In a desktop milling machine whose bed rises 20° to the rear, this part carries the bed's left rear corner part-way up a post. Two are needed a year, for dry indoor use.

Datum: the post's axis at the part's underside; x towards the machine's middle, y rear, z up.
- Post pipes, 21 g6, bonded: the lower ends at z = 18, the upper starts at z = 32.
- Bed beam, 25 wide and 15 thick: outer edge at x = 25; its top plane crosses y = 0 at z = 56.4 and its end lies at y = -34. One M6 screw at x = 40, 23 from that end. The part must stand square to the beam.
- End stop: seat 10 below that plane, M5 at x = 40, 39 beyond the beam's end. It takes 400 N towards the rear, 23 above that plane, and its foot ends 6 behind the screw.
- Brace screws, M8: (-25, -43, 23) from the left, (18, 18, 40) from behind.
- Socket plate, M4: (-25, -24, 4) and (-25, 4, 4).
- Two cable clips, M4.
- Weight: 75 N from the beam, 50 N from the post.

Almost every face here has to stand at a known angle to the post, so I cut it from one C45 block, 75 × 78 × 50 mm. The two sockets, 21 H7 and 18 deep, are fine-bored on one axis with 14 mm of solid steel between them.

The slope is milled on a sine plate at 20°. From it I sink a pocket 15 deep for the beam, so the beam's top lies flush with the slope. The pocket's side wall stands at x = 25 and bears on the beam's edge. That squares the block to the bed before the adhesive sets, and no dowel is needed.

Behind the pocket the floor rises to a ledge 10 below the slope, which is the stop's seat. Its 400 N acts 33 mm above this seat and tips the stop about its foot's rear edge, 6 mm behind the screw. The M5 thread is therefore pulled with 400 × 33 / 6 = 2200 N. Over the screw's 14.2 mm² that is 155 N/mm², which an 8.8 screw in C45 holds with ease.

The threads are cut directly in the steel: M8 16 deep for the braces, M4 11 deep for plate and clips. The rear M8 hole passes 3.5 mm from the post's socket.

CAD program (build123d, mm):

```python
"""Left raised block."""

from build123d import *

UP, DOWN, RIGHT, LEFT, BACK, FORE = (0, 0, 1), (0, 0, -1), (1, 0, 0), (-1, 0, 0), (0, 1, 0), (0, -1, 0)
SIDES = (-1, 1)
HANGING = (Align.CENTER, Align.CENTER, Align.MAX)
TAPPED = {3: 9, 4: 11, 5: 15, 6: 14, 8: 16}  # usual depth of a blind tapped hole
LEAD_IN = 0.5
WIDTH, DEPTH, TILT = 510, 510, 20
POST_X = 230
REAR_POST_Y = 237
BED = Location((0, -6, 118), (TILT, 0, 0))  # the plane of the Y rail seats, where the spindle's axis meets it
PIPE_D = 21
SOCKET = 18
BLOCK_H, BLOCK_IN, BLOCK_OUT = 50, -50, WIDTH / 2 - POST_X
RAISED_FRONT = -60
BLOCK_BACK = DEPTH / 2 - REAR_POST_Y
RAISED_Z = 150
LEDGE = 10  # the step that carries a Y stop
POCKET_R = 5.5  # the corner of a beam's pocket
BED_PLAY = 1  # beside the beam in a block at the bed's front; at the rear, as here, the wall bears on the beam and squares the block
SIDE_EYE = (BLOCK_OUT, -43, 23)
REAR_EYE, DIAGONAL_EYE = (-18, BLOCK_BACK, 40), (-18, BLOCK_BACK, 13)
EYE_THREAD = 8
RAIL_W = 20
CARRIAGE_L = 48
END_CAP_L = 11
BEAM_W = 25
BEAM_T = 15
Y_STROKE = 200
Y_RAIL_X = 190
Y_BEAM_L = 444
Y_BEAM_BOLTS = (-190, 199)
CROSS_L = 2 * (Y_RAIL_X - RAIL_W / 2 + BEAM_W)
X_RAIL_Y = 104
TRIP, OVERRUN = 0.5, 3
BUFFER_T = 5
Y_STOP_AT = X_RAIL_Y + (CARRIAGE_L + Y_STROKE) / 2 + END_CAP_L + OVERRUN + BUFFER_T
Y_STOP_HOLE = 14
SLOT_AT = 13
Y_SLOT_PITCH = 13
Y_BRACKET_X = 224
Y_BRACKET_Y = X_RAIL_Y + (CARRIAGE_L + Y_STROKE) / 2 + TRIP
LOOM_CLIPS = [Location(Plane((11, RAISED_FRONT, 18), LEFT, FORE)), Location(Plane((44, -22, 0), FORE, DOWN))]  # on the left raised block
PANEL_Y = 165
PANEL_Z = 100
PANEL_T = 3
PANEL_BOLTS = [(y, s * 54) for y in (48, 76) for s in SIDES]
PANEL = Location(Plane((-WIDTH / 2 - PANEL_T, PANEL_Y, PANEL_Z), BACK, RIGHT))


def row(count, pitch):
    """Evenly spaced places about 0."""
    return [(k - (count - 1) / 2) * pitch for k in range(count)]


def facing(way, points, on=Location()):
    """A place at each point, its z pointing out of the work."""
    return [on * Location(Plane(point, z_dir=way)) for point in points]


def lifted(places, by, on=Location()):
    """The same places, moved along their own z."""
    return [on * place * Pos(0, 0, by) for place in places]


def slot_seats(pitch, on):
    return facing(UP, [(SLOT_AT, y, 0) for y in row(2, pitch)], on)


RAISED = [Pos(s * POST_X, REAR_POST_Y, RAISED_Z) for s in SIDES]
Y_BRACKETS = [BED * Pos(Y_BRACKET_X, s * Y_BRACKET_Y, 0) for s in SIDES]
PANEL_SEATS = facing(DOWN, [(x, y, PANEL_T) for x, y in PANEL_BOLTS], PANEL)


def block(x0, x1, y0, y1, z0, z1, on=Location(), mode=Mode.ADD):
    with Locations(on * Pos((x0 + x1) / 2, (y0 + y1) / 2, (z0 + z1) / 2)):
        Box(abs(x1 - x0), abs(y1 - y0), abs(z1 - z0), mode=mode)


def holes(places, d, depth):
    with Locations(*places):
        Cylinder(d / 2, depth, align=HANGING, mode=Mode.SUBTRACT)


def tapped(places, thread, depth=None):
    holes(places, thread, depth or TAPPED[thread])


def bored(places, d, depth, lead_in=LEAD_IN):
    """A seat with a lead-in."""
    holes(places, d, depth)
    with Locations(*places):
        Cone(d / 2, d / 2 + lead_in, lead_in, align=HANGING, mode=Mode.SUBTRACT)


def beam_seat(bed, end):
    """The slope of a right-hand block, its ledge for the Y stop and its pocket for the Y beam; end is -1 at the front."""
    wall, reach = CROSS_L / 2 + BED_PLAY * (end < 0), Y_BEAM_L / 2 + POCKET_R
    block(0, WIDTH, -DEPTH, DEPTH, 0, BLOCK_H, bed, Mode.SUBTRACT)
    block(0, wall, -DEPTH, DEPTH, -LEDGE, 0, bed, Mode.SUBTRACT)
    with BuildSketch(Plane(bed).offset(-BEAM_T)) as pocket:
        RectangleRounded(2 * wall, 2 * reach, POCKET_R)
    extrude(pocket.sketch, BEAM_T, mode=Mode.SUBTRACT)
    tapped([bed * Pos(Y_RAIL_X, Y_BEAM_BOLTS[end > 0], -BEAM_T)], 6)
    tapped([bed * Pos(Y_RAIL_X, end * (Y_STOP_AT + Y_STOP_HOLE), -LEDGE)], 5, TAPPED[4])


side = -1

own = RAISED[1].inverse()
with BuildPart() as piece:
    block(BLOCK_IN, BLOCK_OUT, RAISED_FRONT, BLOCK_BACK, 0, BLOCK_H)
    beam_seat(own * BED, 1)
    bored(facing(UP, [(0, 0, BLOCK_H)]) + facing(DOWN, [(0, 0, 0)]), PIPE_D, SOCKET)
    tapped(facing(RIGHT, [SIDE_EYE]) + facing(BACK, [REAR_EYE]), EYE_THREAD)
    if side > 0:
        tapped(facing(BACK, [DIAGONAL_EYE]), EYE_THREAD)
        tapped(slot_seats(Y_SLOT_PITCH, own * Y_BRACKETS[1]), 3)
    else:
        mirror(about=Plane.YZ, mode=Mode.REPLACE)
        tapped(lifted(PANEL_SEATS[1::2], 0, RAISED[0].inverse()) + LOOM_CLIPS, 4)

result = piece.part
```
